- Top of an outrunner motor's spinning bell: joins the magnet ring to shaft and propeller. Heights are from the motor's mounting face.
- Steel ring: 50 mm bore, 54 mm outside, top at 29 mm. Fourteen magnets, 8.8 mm wide and 2.1 mm thick, are bonded inside it, evenly spaced, tops at 27.5 mm.
- Shaft: 7.03 mm press seat, with a collar whose top face is at 32.7 mm.
- The fixed bearing tube below, 19 mm across, reaches 31.5 mm.
- Propeller: plastic hub, 27.4 mm across, cored from below between 11 and 22.2 mm across but for six radial ribs 2.4 mm thick; seated at 39 mm and clamped by a nut. It must not slip at 2.5 N m.
- Up to 9,000 rpm; the coils inside need moving air. Rain and dust.
- 2,400 a year.

Runout matters most, so the ring's spigot and the shaft bore are turned in one chucking. 7075-T6 keeps the bell light and strong; it is anodised afterwards, with the spigot and the shaft bore masked, as a 10 µm layer would narrow the bore by about 0.01 mm and tighten the shaft's 0.03 mm press by a third.

The spigot is 50.06 mm across and presses 3.5 mm into the ring, with retaining compound: only its top 1.5 mm is a whole ring, and as aluminium shrinks more than steel, 40 °C of cooling takes the press from 0.06 to about 0.037 mm. Fourteen notches in its lower edge, 8.9 mm wide, space the magnets and stop them at the right height, so assembly needs no jig for that. The roof's underside is at 32.7 mm, 1.2 mm above the bearing tube, and the roof is 1.5 mm thick.

A 24 mm boss rises to the propeller seat and gives the shaft a bore 6 mm long. Friction on plastic fades as the hub creeps, so sixteen radial grooves, 0.4 mm deep, bite into its ribs and outer wall and carry the torque.

For air, eight slots 3 mm high are milled through the rim just above the ring. They pump air outward as the bell turns, and leave posts about 6.8 mm wide at the outside.

The part in CadQuery (millimetres):

```python
"""Bell cap."""

import math

import cadquery as cq

BELL_D = 54
BELL_TOP = 35
RING_BORE, RING_TOP, CAP_BORE, SPIGOT_H, RING_PRESS = 50, 29, 47.6, 3.5, 0.06  # the cap's spigot is pressed into the ring
ROOF_Z, DISH_Z, DISH_D = 32.7, 34.2, 50
BOSS_D, SEAT_Z = 24, 39
GRIPS, GRIP_W, GRIP_DEPTH, GRIP_R = 16, 1.5, 0.4, 7.5  # serrations that drive the propeller's hub
VENTS, VENT_H, VENT_Z, VENT_SWEEP = 8, 3, 29.5, 4
VENT_CUTTER_D, VENT_CUTTER_R = 14, 29.5  # a disc cutter leaves the slots' ends square
STATOR_H = 20
STATOR_Z = 7.5
MAGNETS = 14
MAGNET_W = 8.8
BOND = 0.05
COMB_Z, COMB_W = STATOR_Z + STATOR_H, MAGNET_W + 2 * BOND  # notches in the cap's spigot space the magnets and stop them
HUB_SEAT_D = 7
EDGE = 0.3  # lead-in chamfers


def polar(radius, angle):
    """The point (x, y) at a radius and an angle in degrees."""
    return radius * math.cos(math.radians(angle)), radius * math.sin(math.radians(angle))


rim, spigot, foot = BELL_D / 2, (RING_BORE + RING_PRESS) / 2, RING_TOP - SPIGOT_H
cap = (
    cq.Workplane("XZ")
    .polyline([(CAP_BORE / 2, foot), (spigot - EDGE, foot), (spigot, foot + EDGE), (spigot, RING_TOP), (rim, RING_TOP), (rim, BELL_TOP - 0.5), (rim - 0.5, BELL_TOP),
               (DISH_D / 2, BELL_TOP), (DISH_D / 2, DISH_Z), (BOSS_D / 2, DISH_Z), (BOSS_D / 2, SEAT_Z - EDGE), (BOSS_D / 2 - EDGE, SEAT_Z),
               (HUB_SEAT_D / 2, SEAT_Z), (HUB_SEAT_D / 2, ROOF_Z + EDGE), (HUB_SEAT_D / 2 + EDGE, ROOF_Z), (CAP_BORE / 2, ROOF_Z)])
    .close()
    .revolve(360, (0, 0, 0), (0, 1, 0))
)

notches = (
    cq.Workplane("XY", origin=(0, 0, foot))
    .polarArray(RING_BORE / 2, 0, 360, MAGNETS)
    .rect(COMB_W, COMB_W)
    .extrude(COMB_Z - foot)
)
cap = cap.cut(notches)

half, cutter_r = VENT_SWEEP / 2, VENT_CUTTER_D / 2
inner, outer = VENT_CUTTER_R - cutter_r, VENT_CUTTER_R + cutter_r
end_x, end_y = polar(VENT_CUTTER_R, half)
tip_x, tip_y = end_x - cutter_r * math.sin(math.radians(half)), end_y + cutter_r * math.cos(math.radians(half))
vent = (
    cq.Workplane("XY", origin=(0, 0, VENT_Z))
    .moveTo(*polar(inner, -half))
    .threePointArc((inner, 0), polar(inner, half))
    .threePointArc((tip_x, tip_y), polar(outer, half))
    .threePointArc((outer, 0), polar(outer, -half))
    .threePointArc((tip_x, -tip_y), polar(inner, -half))
    .close()
    .extrude(VENT_H)
)
for i in range(VENTS):
    cap = cap.cut(vent.rotate((0, 0, 0), (0, 0, 1), i * 360 / VENTS))

grips = (
    cq.Workplane("XY", origin=(0, 0, SEAT_Z))
    .polarArray(BOSS_D / 2, 0, 360, GRIPS)
    .slot2D(BOSS_D - 2 * GRIP_R + GRIP_W, GRIP_W)
    .extrude(-GRIP_DEPTH)
)
cap = cap.cut(grips)

result = cap
```
